Design the removable end closure for the encoder and slip ring housings of an indoor motion table. The housing's rim is 144 outside and 128 inside, with eight M3 threads on a 135 circle, 7 deep. Plugs inside come within 0.5 of the rim's plane. The closure carries no working load, must keep fingers out (IP20), and needs a way to attach a small handle by two M3 screws 14 apart. Each machine has two, which makes 60 a year.

With only 0.5 free behind the rim, the inner face has to be flat, with no spigot or ribs. That makes it a plain disc, laser cut from 3 mm 5052-H32 sheet and painted, with no tooling.

It is 144 across, flush with the housing. Eight 3.4 holes take M3 x 8 button screws, which leave 5 in the housing's 7 deep threads.

For the handle there are two M3 threads at 7 either side of the centre. Three millimetres of sheet gives six turns of the 0.5 pitch, enough to pull off a light lid. When no handle is fitted, 3 long set screws fill the threads without reaching the plugs behind. The holes are symmetrical, so the lid fits either end.

CAD program (build123d, mm):

```python
"""Pod lid."""

import math
from build123d import *

CLEAR = {3: 3.4, 4: 4.5, 5: 5.5, 6: 6.6, 8: 9, 10: 11, 12: 13.5}
SINK = {3: 6.8, 5: 11.4}  # countersinks for ISO 10642


def polar(r, angle):
    return (r * math.cos(math.radians(angle)), r * math.sin(math.radians(angle)))


def circle(pcd, count, start=0):
    return [polar(pcd / 2, start + 360 * k / count) for k in range(count)]


LID_T = 3
POD_D = 144
LID_SCREWS, LID_THREADS = circle(135, 8), [(0, 7), (0, -7)]  # the two in the middle take a handle, and are plugged


def on(z, points, down=False):
    """Places on a face square to the axis; holes go into the face from above, or from below."""
    return Locations(*[Location((x, y, z), (180 if down else 0, 0, 0)) for x, y in points])


def through(d, depth):
    Cylinder(d / 2, depth, align=(Align.CENTER, Align.CENTER, Align.MAX), mode=Mode.SUBTRACT)


def countersunk(size, depth):
    through(CLEAR[size], depth)
    Cone(CLEAR[size] / 2, SINK[size] / 2, (SINK[size] - CLEAR[size]) / 2, align=(Align.CENTER, Align.CENTER, Align.MAX), mode=Mode.SUBTRACT)


d = POD_D
thick = LID_T
screws = LID_SCREWS
sunk = False
threads = LID_THREADS

with BuildPart() as cover:
    with BuildSketch():
        Circle(d / 2)
    extrude(amount=thick)
    with on(thick, screws):
        countersunk(3, thick) if sunk else through(CLEAR[3], thick)
    if threads:
        with on(thick, threads):
            through(3, thick)

result = cover.part
```
